The camera head on a rover's mast is a small box with two upright sides. This is the side opposite the tilt servo. It carries the idle pivot of the tilting hood, and the box's cover is fixed to it. One is needed.

Heights are from the top of the head's base plate, on which it stands.
- Base: M3 screws come up through it, 20 mm either side of the middle.
- Tilt axis: 69 mm up, on the middle. The pivot is a shoulder screw with an M5 thread, put in from outside.
- Cover: 1 mm sheet that runs up the front, over a round top of 34 mm radius about the tilt axis, and down the back. M3 screws hold it front and back, at 12 and 51 mm.
- Pivot load: under 10 N, jolts included.
- Dust, sun and showers.

At less than 10 N strength decides nothing here. The screws do: six M3 go into the plate's edges, two from below and four through the cover. In 6 mm plate a 2.5 mm tap drill leaves 1.75 mm on each side; in 4 mm it would leave 0.75 mm, and the thread would soon break out. So I take 6 mm 6061-T6.

The outline is what the cover wraps round: 68 mm wide, straight from the foot to the tilt axis, then a half circle of 34 mm radius. That makes 103 mm in height, and the cover lies on the edge all the way.

One M5 hole is tapped through on the tilt axis for the pivot screw. The outline is cut by laser and the screw holes are made in a jig. With one piece to make, that saves milling a profile.

CAD program (build123d, mm):

```python
"""Far cheek. The origin lies on the tilt axis, in the inner face; y points up, and the foot is at y = -69.

TILT_Z and COVER_SCREW_Z are heights from the underside of the base plate, which is 4 mm thick.
"""

import math
from collections import namedtuple
from build123d import *

TAP_DRILL = {3: 2.5, 4: 3.3, 5: 4.2, 6: 5}
PITCH = {3: 0.5, 4: 0.7, 5: 0.8, 6: 1}
HEAD_R = 34
HEAD_BASE_T = 4
CHEEK_T = 6
TILT_Z = 73
COVER_SCREW_Z = (16, 55)
BASE_SCREW_X = 20
X, Y, Z = Vector(1, 0, 0), Vector(0, 1, 0), Vector(0, 0, 1)
Drilled = namedtuple("Drilled", "at along d depth tap tap_depth ream sink", defaults=(0, 0, 0, 0))


def tapped(at, along, size, length):
    """A tapped hole, drilled three pitches deeper than its thread."""
    return Drilled(at, along, TAP_DRILL[size], length + 3 * PITCH[size], size, length)


def tapped_through(at, along, size, thickness):
    return tapped(at, along, size, thickness + 2 * PITCH[size])


def drill(holes):
    """Takes the holes out of the part that is being built."""
    cutters = []
    for hole in holes:
        r, mouth = (hole.ream or hole.d) / 2, (hole.tap or hole.ream or hole.d) / 2
        side = [(hole.sink / 2, 0), (mouth, hole.sink / 2 - mouth)] if hole.sink else [(mouth, 0)]
        side += [(mouth, hole.tap_depth), (r, hole.tap_depth)] if hole.tap else []
        side += [(r, hole.depth), (0, hole.depth + r * math.tan(math.radians(31))), (0, 0)]
        section = Face(Wire.make_polygon([(u, 0, v) for u, v in side]))
        cutters.append(Plane(hole.at, z_dir=hole.along) * Solid.revolve(section, 360, Axis.Z))
    add(cutters, mode=Mode.SUBTRACT)


CHEEK_FOOT = HEAD_BASE_T - TILT_Z
CHEEK_EDGE_HOLES = ([tapped((way * BASE_SCREW_X, CHEEK_FOOT, CHEEK_T / 2), Y, 3, 7) for way in (-1, 1)]
                    + [tapped((way * HEAD_R, z - TILT_Z, CHEEK_T / 2), -way * X, 3, 6) for way in (-1, 1) for z in COVER_SCREW_Z])
FAR_CHEEK_HOLES = CHEEK_EDGE_HOLES + [tapped_through((0, 0, CHEEK_T), -Z, 5, CHEEK_T)]


def cheek_outline():
    with BuildSketch() as outline:
        Circle(HEAD_R)
        Rectangle(2 * HEAD_R, -CHEEK_FOOT, align=(Align.CENTER, Align.MAX))
    return outline.sketch


with BuildPart() as cheek:
    extrude(cheek_outline(), CHEEK_T)
    drill(FAR_CHEEK_HOLES)

result = cheek.part
```
